Four lines leave a robot's hollow forearm near the wrist through a rough cast opening of 62 × 56 mm with 14 mm corners, and this piece keeps them apart and off the edge, and closes most of the hole to dirt. The lines run along the 62 mm direction and come out aslant, at 37° to the plane of the opening; across it, from the centre, they stand at -19, -7.5, 4 and 17 mm and are 8, 7, 8 and 10 mm thick. They are clamped elsewhere, so there is no pull to hold, only small movements, grease and splashes. They go in with their plugs on; the two for the wrist's motor, an 8 and the 7 mm line, have plugs about 18 mm across. One robot takes one, which makes 300 a year.

Lines that cross a sheet aslant need slots, not round holes. At 37° a line of diameter d cuts the surface over d / 0.6, and shifts by another 8 mm through 6 mm of rubber. I make each slot d / 0.6 + 12 mm long, which leaves 4 mm for tolerance, and exactly d wide, so that the sides touch the line. For the 10 mm line that is 28.7 × 10 mm. Webs of 4 mm remain between the slots.

An 18 mm plug doesn't go through a slot that is 7 or 8 mm wide and closed all round. So a slit runs from one end of each slot straight out to the 58 mm edge, a cut of 17 to 20 mm, all four toward the same edge. Each line is then laid in from the side, and the tight opening holds the slits shut.

With nothing to clamp, 6 mm nitrile sheet is thick enough to stay in by itself. The outline is 64 × 58 mm, 2 mm over the opening, so it is pushed in and grips the cast edge without screws. The slot ends stay slightly open, so this is a guard and not a watertight seal.

Straight walls throughout let it be die cut from sheet, slits included. The blade takes no rubber away there; the model draws each slit 0.4 mm wide only to show it.

The model, in FreeCAD:

```python
"""Forearm grommet."""

import FreeCAD as App
import Part
from FreeCAD import Vector
from math import sqrt


def oblong(x0, x1, y0, y1, radius):
    """A face with rounded corners."""
    r = radius
    m = r * (1 - sqrt(0.5))  # from a side to the middle of the corner's arc
    edges = [
        Part.LineSegment(Vector(x0 + r, y0), Vector(x1 - r, y0)),
        Part.Arc(Vector(x1 - r, y0), Vector(x1 - m, y0 + m), Vector(x1, y0 + r)),
        Part.LineSegment(Vector(x1, y0 + r), Vector(x1, y1 - r)),
        Part.Arc(Vector(x1, y1 - r), Vector(x1 - m, y1 - m), Vector(x1 - r, y1)),
        Part.LineSegment(Vector(x1 - r, y1), Vector(x0 + r, y1)),
        Part.Arc(Vector(x0 + r, y1), Vector(x0 + m, y1 - m), Vector(x0, y1 - r)),
        Part.LineSegment(Vector(x0, y1 - r), Vector(x0, y0 + r)),
        Part.Arc(Vector(x0, y0 + r), Vector(x0 + m, y0 + m), Vector(x0 + r, y0)),
    ]
    return Part.Face(Part.Wire([e.toShape() for e in edges]))


RUBBER_GRIP = 2
ARM_LANES = ((-19, 8), (-7.5, 7), (4, 8), (17, 10))  # place and size of the four that go on to the wrist
WAY_OUT = (62, 56)
SLIT = 0.4  # drawn width of a blade's cut, which takes no rubber away
THICK = 6


def centred(size, radius, at=(0, 0)):
    return oblong(at[0] - size[0] / 2, at[0] + size[0] / 2, at[1] - size[1] / 2, at[1] + size[1] / 2, radius)


def prism(face, start, end):
    return face.translated(Vector(0, 0, start)).extrude(Vector(0, 0, end - start))


blank = prism(centred([v + RUBBER_GRIP for v in WAY_OUT], 14 + RUBBER_GRIP / 2), 0, THICK)

# each cable fills its slot aslant
slots = [prism(centred((d / 0.6 + 12, d), d / 2 - 0.1, (0, o)), -1, THICK + 1) for o, d in ARM_LANES]

# from each slot out to one edge, so that a cable goes in with its plug on
slits = [
    Part.makeBox(WAY_OUT[0] / 2 + RUBBER_GRIP, SLIT, THICK + 2, Vector(0, o - SLIT / 2, -1))
    for o, _ in ARM_LANES
]

result = blank
for window in slots + slits:
    result = result.cut(window)

Part.show(result)
```
